- Holds the camera of a racing quadcopter and tilts it by 70 degrees in flight.
- Datum: tilt axis along y, lens along +z.
- Camera: 25 g, body 22 mm square from z -15 to 4, M2 threads in both y faces on the axis, cable socket on the +x face.
- Bearings: inner rings 3 mm bore, 4.3 mm outside, 0.3 mm proud of the shields, inner faces at y ±17.7. Pins come through them into the camera. The fixed cheeks that hold them begin at y ±18.
- Drive: a module 1 gear of 28 teeth, 28 mm away, at y 13.6 to 17. In mid-travel it lies 35 degrees from -z toward -x. Stall torque 0.2 N m.
- Torsion spring: 8.6 mm inside, on the -y side. Its moving leg runs toward -z at x 4.6 and presses toward +x.
- Fixed end stops: at y -18 to -14, 11 to 15 mm out, set for a 6 mm wide counterpart.
- 200 a year.

Frame, gear, stop and spring seat all turn together, so I print them as one piece in PA12. It is built with the gear lying, for true tooth flanks, and both pin bores are reamed in line afterwards.

The frame is a U with a 2 mm back and sides of 1.85 mm. Its open side faces +x and leaves the cable socket free. The gap for the camera is 22.3 mm, and the pins draw the sides in onto the body. Toward the back the body has 0.2 mm of play, so the back lies at x -13.2 to -11.2. Were its inner face 11 mm from the axis, just half the body, a print only 0.1 mm tight would hold the camera's threads out of line with the pins. Within this play the camera can rock on the pins, so it is set square as they are tightened, and the grip of the sides holds it there.

On +y are nine teeth, spanning 116 degrees for 70 of travel. At stall they carry 14 N.

On -y a 7.4 mm hub guides the spring inside its coils, a 2 mm peg catches its leg, and a finger 6 mm wide meets the stops. At about 13 mm radius a stalled servo presses it with some 15 N. Collars of 5.1 mm, 0.7 mm high, bear on the inner rings, clear the recessed shields and keep the rest of the cradle off the cheeks.

CAD program (CadQuery, mm):

```python
"""Camera cradle. Built about the tilt axis, with the lens along +z."""

import math
import cadquery as cq

PLAY = 0.2  # behind the camera, so that the pins alone place it
SLIDE = 0.3
TILT_RANGE = 70
CAMERA_W = 22
MODULE, TEETH, BACKLASH, GEAR_Y = 1, 28, 0.35, (13.6, 17)
CRADLE_W = 26
CRADLE_Z = (-12, 3)
CRADLE_HUB = 7.4
FINGER = (15, 6)
FINGER_FROM = 6.5
WIRE_D = 0.6
COIL_R = 4.6
PEG_D, PEG_H, PEG_ALONG = 2, 2.2, 7.5
CHEEK_Y = (18, 21)
PIVOT_D = 3
PIVOT_BEARING_W = 3
RACE_D = 4.3
PIVOT_Y = CHEEK_Y[1] - SLIDE


def polar(r, angle):
    return r * math.cos(math.radians(angle)), r * math.sin(math.radians(angle))


def block(x, y, z):
    """A box between two x, two y and two z."""
    return cq.Workplane("XY", origin=(x[0], y[0], z[0])).box(x[1] - x[0], y[1] - y[0], z[1] - z[0], centered=False)


def both(size):
    return -size / 2, size / 2


def on_leg(angle, along, out=0):
    """A point (x, z) on the tilt spring's leg that leaves the coil at that angle, or out beside it."""
    return tuple(a + b for a, b in zip(polar(COIL_R + out, angle), polar(along, angle + 90)))


def across(y):
    """The XZ plane moved to y; it extrudes toward -y."""
    return cq.Workplane("XZ", origin=(0, y, 0))


def gear_sector(middle, teeth, hub_r, y):
    """A sector of a gear between two y: some involute teeth about the direction middle, on a hub."""
    pitch_r = MODULE * TEETH / 2
    base_r, root_r, tip_r = pitch_r * math.cos(math.radians(20)), pitch_r - 1.25 * MODULE, pitch_r + MODULE
    involute = lambda r: math.degrees(math.tan(a := math.acos(base_r / r)) - a)
    half = lambda r: math.degrees((math.pi * MODULE / 2 - BACKLASH / 2) / (2 * pitch_r)) + involute(pitch_r) - involute(max(r, base_r))
    centres = [middle + (k - (teeth - 1) / 2) * 360 / TEETH for k in range(teeth)]
    sector = across(y[1]).moveTo(0, 0)
    for centre in centres:
        rise, fall = ([polar(r, centre + side * half(r)) for r in (root_r, base_r, pitch_r, tip_r)] for side in (-1, 1))
        sector = (
            sector.lineTo(*rise[0])
            .lineTo(*rise[1])
            .threePointArc(rise[2], rise[3])
            .lineTo(*fall[3])
            .threePointArc(fall[2], fall[1])
            .lineTo(*fall[0])
        )
    width = y[1] - y[0]
    return sector.close().extrude(width).union(across(y[1]).circle(hub_r).extrude(width))


middle = 270 - TILT_RANGE / 2
side_w = GEAR_Y[1] - CRADLE_W / 2
cradle = (
    block((-CRADLE_W / 2 - PLAY, CAMERA_W / 2), both(CRADLE_W), CRADLE_Z)
    .cut(block((-CAMERA_W / 2 - PLAY, CAMERA_W / 2), both(CAMERA_W + SLIDE), CRADLE_Z))
    .union(gear_sector(middle, 9, 4, (CRADLE_W / 2, GEAR_Y[1])))
)

# Stop finger, arbor of the spring, and peg for its moving leg
finger = (
    across(-CRADLE_W / 2)
    .transformed(rotate=(0, 0, middle))
    .center((FINGER_FROM + FINGER[0]) / 2, 0)
    .rect(FINGER[0] - FINGER_FROM, FINGER[1])
    .extrude(side_w)
)
arbor = across(-CRADLE_W / 2).circle(CRADLE_HUB / 2).extrude(side_w)
peg = (
    across(-CRADLE_W / 2)
    .center(*on_leg(0, -PEG_ALONG, (WIRE_D + PEG_D) / 2))
    .circle(PEG_D / 2)
    .extrude(PEG_H)
)
cradle = cradle.union(finger).union(arbor).union(peg)

# Collars that bear on the inner rings, and the bore of the pivot pins, which draw the open sides onto the camera
collar_y = PIVOT_Y - PIVOT_BEARING_W
for y in (collar_y, -GEAR_Y[1]):
    cradle = cradle.union(across(y).circle(RACE_D / 2 + 0.4).extrude(collar_y - GEAR_Y[1]))
cradle = cradle.cut(across(0).circle(PIVOT_D / 2).extrude(CHEEK_Y[0], both=True))

result = cradle
```
